You are covering the underside of the second of three links in a dinosaur's tail. A separate piece covers the top.

Datum is the link's front hinge, an upright axis; distances run back along the tail's curved centre line. The rear hinge is at 700 mm. The tail there is oval, 356 mm wide and 470 high at the front hinge, 258 by 340 at the rear one. Over that length its underside rises 322 mm and it bends about 42° in plan. The next links' covers start 25 mm ahead of the front hinge and 18 mm behind the rear one. The hinges swing up to 12° and 8°.

Inside, three 6 mm rod hoops at 170, 360 and 540 mm hold the cover and are bent to fit it. Two more 6 mm rods are welded lengthwise over them, one low on each side, from 155 to 555 mm; these lie in the foam. Stretch skin is glued over each end, 30 mm wide. Outdoors; 20 a year.

I split the tail at its widest line. The lower half is then a trough with no undercut, although the link bends and climbs, so a two-part mould opens straight up and down. It is moulded foam with a 32 mm wall, glued to the hoops and to the upper half along both seams. The wall has no grooves for the two lengthwise rods, which lie 7 mm deep in it at the hoops and about 11 mm between them on the inside of the bend, so it is slit 12 mm deep along both before it is glued on.

The ends stop 25 mm behind the front hinge and 18 mm ahead of the rear one, which makes gaps of 50 and 36 mm. At 12° the front gap closes by 178 x sin 12° = 37 mm on the inside of the bend; at 8° the rear one closes by 18 mm. The foam never meets.

The hide is plain here but for one crease along each side, about 35° up from the bottom as seen from the middle of the tail, and about 5 mm deep. It is shallow and wide enough not to catch in the mould.

The part in FreeCAD (millimetres):

```python
"""Lower tail middle foam."""

import math

import FreeCAD as App
import Part
from FreeCAD import Vector

LIMB_WALL = 32
TRUNK = [
    (-4450, -765, -1375, 201, 1846, 1866, 8),
    (-4225, -975, -1455, 203, 1909, 1996, 30),
    (-3945, -1230, -1580, 207, 1987, 2116, 48),
    (-3630, -1510, -1710, 189, 2044, 2228, 76),
    (-3335, -1795, -1650, 150, 2072, 2290, 93),
    (-2980, -2040, -1405, 119, 2023, 2300, 112),
    (-2610, -2115, -1050, 87, 1880, 2220, 129),
    (-2240, -1995, -695, 59, 1694, 2090, 150),
    (-1910, -1790, -435, 45, 1558, 2028, 178),
    (-1560, -1515, -220, 31, 1424, 2006, 212),
    (-1210, -1200, -73, 17, 1290, 2030, 250),
    (-800, -800, 10, 0, 1132, 2133, 298),
    (-400, -400, 59, 0, 1005, 2188, 348),
    (0, 0, 83, 0, 1025, 2176, 420),
    (450, 450, 89, 0, 1035, 2090, 440),
    (900, 900, 80, 0, 1045, 1970, 385),
    (1400, 1400, 15, -13, 1145, 1760, 256),
    (1770, 1750, -94, -19, 1210, 1700, 184),
    (2210, 2170, -220, -25, 1368, 1866, 164),
    (2440, 2378, -317, -25, 1432, 1922, 172),
]
TAIL_AT = (-1210, -1910, -2610)  # stations of the three tail hinges
GAPS = {"tail root": (TAIL_AT[0], 90), "tail middle": (TAIL_AT[1], 50), "tail tip": (TAIL_AT[2], 36)}
CREASE = 138
TAIL_STEP = 45


def sin(degrees):
    return math.sin(math.radians(degrees))


def cos(degrees):
    return math.cos(math.radians(degrees))


def steps(first, last, pitch):
    """Even steps from first to last, about one pitch apart."""
    count = max(round(abs(last - first) / pitch), 1)
    return [first + (last - first) * k / count for k in range(count + 1)]


def bell(value, middle, spread):
    return math.exp(-(((value - middle) / spread) ** 2))


def along(rows, s):
    """The values at station s, on smooth curves through rows that begin with their station."""
    k = min(max(sum(row[0] <= s for row in rows) - 1, 0), len(rows) - 2)
    p, a, b, q = rows[max(k - 1, 0)], rows[k], rows[k + 1], rows[min(k + 2, len(rows) - 1)]
    h = b[0] - a[0]
    t = (s - a[0]) / h
    return [(1 + 2 * t) * (1 - t) ** 2 * a[i] + t * t * (3 - 2 * t) * b[i] + h * t * (1 - t) * ((1 - t) * (b[i] - p[i]) / (b[0] - p[0]) - t * (q[i] - a[i]) / (q[0] - a[0])) for i in range(1, len(a))]


def faceted(facets):
    """The solid inside flat facets, each a row of points."""
    faces = [Part.Face(Part.makePolygon([*points, points[0]])) for points in facets]
    return Part.makeSolid(Part.makeShell(faces))


def lofted(sections):
    """The solid through a row of sections, each a ring of points, in flat facets."""
    facets = []
    for a, b in zip(sections, sections[1:]):
        for k in range(len(a)):
            facets += [(a[k - 1], a[k], b[k - 1]), (b[k - 1], a[k], b[k])]
    return faceted([sections[0][::-1], *facets, sections[-1]])


def stave(outer, inner, stations, edges, points):
    """A strip of foam between two surfaces; edges are the angles that it runs between."""
    first, last = edges
    turns = [first + (last - first) * k / points for k in range(points + 1)]
    return lofted([[outer(s, t) for t in turns] + [inner(s, t) for t in turns[::-2]] for s in stations])


def trunk(s, turn, inset=0.0):
    """A point of the plain trunk: turn is 0 on the back and 90 on the left flank."""
    x, y, heading, low, high, half = along(TRUNK, s)
    across, up = max(half - inset, 5) * sin(turn), max((high - low) / 2 - inset, 5) * cos(turn)
    return Vector(x - across * sin(heading), y + across * cos(heading), (low + high) / 2 + up)


def spine(s):
    return (trunk(s, 0) + trunk(s, 180)) * 0.5


def brink(gap, way):
    """The station at which the foam stops, ahead of a gap (1) or behind it (-1)."""
    return GAPS[gap][0] + way * GAPS[gap][1] / 2


def relief(s, turn):
    """Creases and rings of the tail, as a height over the plain trunk."""
    down = abs((turn + 180) % 360 - 180)
    rings = 5 * cos(90 * (s - brink("tail root", -1)) / TAIL_STEP) ** 2 * (brink("tail middle", 1) + TAIL_STEP < s < brink("tail root", -1) - TAIL_STEP) * bell(down, 85, 45)
    return -along(TRUNK, s)[5] / along(TRUNK, TAIL_AT[0])[5] * 9 * bell(down, CREASE, 9) - rings


def hide(s, turn):
    """A point of the sculpted trunk."""
    return trunk(s, turn, -relief(s, turn))


def room(wall):
    """The inside of a link of the trunk."""
    return lambda s, turn: trunk(s, turn, wall)


stations = steps(brink("tail middle", -1), brink("tail tip", 1), TAIL_STEP)
foam = stave(hide, room(LIMB_WALL), stations, (90, 270), 24)

result = foam.translated(spine(TAIL_AT[1]) * -1)
Part.show(result)
```
